This beam is the core of a robot's lift carriage. Datum is the arm's foot pivot, x backward, y sideways, z up; the beam's middle plane is at z = 22.

Neighbours: a ball nut on a vertical axis at x = 168, body 75 mm, flange 110 mm with eight M10 holes on a 93 mm circle. Two ribs, each 20 mm thick, bring the pivot's load to the front at y = ±55 to ±75. Two upright shoes, 70 mm wide at y = ±132, have their front faces at x = 155 and lead to the rail blocks behind, which start at y = ±97. Buffers 50 mm across strike from below at (127, ±62) and from above at (128, ±144).

The arm sweeps everything forward of x = 98. It pulls the pivot upward, with up to 45 kN at peak. 60 a year, indoors.

The pull acts 168 mm ahead of the nut, so the beam's main task is to carry that twist out to the shoes. Each wing takes half: 45,000 × 168 / 2 = 3.8 kN m. A wing 53 mm wide and 50 mm thick sees about 135 MPa in torsion, against some 190 MPa at which S355 of this thickness yields in shear.

The 53 mm runs from x = 102, 4 mm clear of the arm, to the shoes at 155, and just covers the buffers from front to back. Behind the wings a tongue 172 mm wide reaches back round the nut to x = 230. It passes 11 mm inside the rail blocks.

The nut's flange goes on top. The load lifts the beam against it, so the eight screws only hold the nut in place. Their threads are 22 mm deep.

I cut it from 55 mm S355 plate, which welds well to ribs and shoes, then mill it to 50 mm and bore the nut's seat.

The model, in CadQuery:

```python
"""Lift beam. x and y run from the arm's foot pivot; z = 0 is the beam's underside, 3 mm below the pivot."""

import math
import cadquery as cq

LIFT_X = 142
RAIL_Y = 132
LIFT_BED_AT = (375, 1280)
BLOCK = (110, 70, 55)
LIFT_SCREW_AT = (310, 0, 911)
NUT_BODY = 75
NUT_CIRCLE = 93
BEAM = 50
BEAM_FRONT = 102
SHOE = 23
THREADS = {3: (0.5, 3.4, 5.5, 2.5, 6.5), 4: (0.7, 4.5, 7, 3, 8), 5: (0.8, 5.5, 8.5, 4, 10), 6: (1, 6.6, 10, 5, 11), 8: (1.25, 9, 13, 6, 14),
           10: (1.5, 11, 16, 8, 17), 12: (1.75, 13.5, 18, 10, 20), 16: (2, 17.5, 24, 14, 26)}


def polar(radius, angle):
    return radius * math.cos(math.radians(angle)), radius * math.sin(math.radians(angle))


def tapped(body, points, thread, depth):
    """Blind tapped holes, drilled two pitches deeper."""
    pitch = THREADS[thread][0]
    return body.pushPoints(points).cboreHole(round(thread - pitch + 0.01, 1), thread, depth, depth + 2 * pitch)


NUT_BOLTS = [polar(NUT_CIRCLE / 2, end + a) for end in (0, 180) for a in (-45, -15, 15, 45)]
SHOE_X = LIFT_BED_AT[0] - BLOCK[2] - SHOE - LIFT_X
LIFT_NUT_X = LIFT_SCREW_AT[0] - LIFT_X


def make_lift_beam():
    wing, back = RAIL_Y + BLOCK[1] / 2, LIFT_NUT_X + 62
    beam = (
        cq.Workplane("XY")
        .polyline([(BEAM_FRONT, -wing), (SHOE_X, -wing), (SHOE_X, -86), (back, -86),
                   (back, 86), (SHOE_X, 86), (SHOE_X, wing), (BEAM_FRONT, wing)])
        .close()
        .extrude(BEAM)
        .edges("|Z exc (<Y or >Y or >X)").fillet(11)
        .edges("|Z and >X").fillet(40)
        .faces(">Z").workplane(origin=(LIFT_NUT_X, 0, BEAM))
        .cskHole(NUT_BODY, NUT_BODY + 2, 90)
    )
    return tapped(beam, NUT_BOLTS, 10, 22)


result = make_lift_beam()
```
